A hand dial on top of a robotic mower sets the cutting height through a gear inside the sealed chassis. This shaft joins the two. Datum: the gear's underside, z up.

- Lower bearing: a blind hole in the chassis, 5.15 mm at its floor, z -12.5 to -0.3.
- Gear: z 0 to 14, D-shaped bore 8 mm at the foot, its flat 3 mm from the axis.
- Lid: a boss begins at z = 54.1, with an 8.2 mm bore. The lid is lowered over the shaft and must then keep it from being pulled out.
- Lip seal for 8 mm between z 58 and 65.
- Knob: pressed on from z = 81 to 95, D-shaped bore tapering from 7.8 to 7.5 mm. Its flat faces the same way as the gear's.
- Torque: 1 N m if the mechanism jams.
- Rain above the seal.
- 10,000 a year.

The shaft must pass a seal, so it has to be round, smooth and rustproof there. Stainless 303 cuts freely and is turned from 8 mm bar.

- A 5 mm spigot, 12 mm long, runs in the lower bearing. Its shoulder lies level with the gear's underside.
- The 8 mm body carries gear and seal. A flat over the lowest 14 mm drives the gear, and the step where it ends keeps the gear from riding up.
- A groove 7 mm across at z = 53 takes a standard clip, which stops under the lid's boss when the knob is pulled.
- The top 14 mm are turned down to 7.6 mm and knurled, so that the raised crests stay below 8 mm and pass the lid's bore. A second flat there aligns the knob with the gear. The seal's lip is narrower than 8 mm when free, and would be cut by the crests or catch on the step where this flat ends. So the seal is pressed in from above once the lid is on, over a smooth thimble with a 0.2 mm wall that covers the knurl and the step and is then drawn off.
- At 1 N m, taking only the 6.8 mm circle that fits inside the upper flat, the shear stress is 16 MPa.

The model, in OpenSCAD:

```openscad
// Dial shaft; the gear's underside lies at z = 124. The knob's end is turned down so that its knurl, which isn't drawn, stays below 8 mm.

$fn = 96;

EDGE_BREAK = 0.5;
CLIP_GROOVE = [7, 0.95];  // diameter, width
GEAR_Z = 124;
DIAL_SHAFT_D = 8;
DIAL_SPIGOT_D = 5;
DIAL_KNURL_D = 7.6;
DIAL_FLAT = 3;
DIAL_SHAFT_Z = [112, 219];
DIAL_SHOULDERS = [138, 205];
DIAL_CLIP_Z = 177;

low = DIAL_SHAFT_Z[0];
high = DIAL_SHAFT_Z[1];
r = DIAL_SHAFT_D / 2;
knurl_r = DIAL_KNURL_D / 2;
c = EDGE_BREAK;
eps = 0.01;

module turned_shaft() {
    rotate_extrude()
        polygon([
            [0, low],
            [DIAL_SPIGOT_D / 2 - c, low],
            [DIAL_SPIGOT_D / 2, low + c],
            [DIAL_SPIGOT_D / 2, GEAR_Z],
            [r - c, GEAR_Z],
            [r, GEAR_Z + c],
            [r, DIAL_CLIP_Z],
            [CLIP_GROOVE[0] / 2, DIAL_CLIP_Z],
            [CLIP_GROOVE[0] / 2, DIAL_CLIP_Z + CLIP_GROOVE[1]],
            [r, DIAL_CLIP_Z + CLIP_GROOVE[1]],
            [r, DIAL_SHOULDERS[1] - 1],
            [knurl_r, DIAL_SHOULDERS[1]],
            [knurl_r, high - c],
            [knurl_r - c, high],
            [0, high]
        ]);
}

// Removes everything beyond the flat between two heights.
module flat_cut(start, end) {
    translate([-r - 1, DIAL_FLAT, start])
        cube([2 * r + 2, r - DIAL_FLAT + 1, end - start]);
}

difference() {
    turned_shaft();
    flat_cut(GEAR_Z - eps, DIAL_SHOULDERS[0]);
    flat_cut(DIAL_SHOULDERS[1], high + eps);
}
```
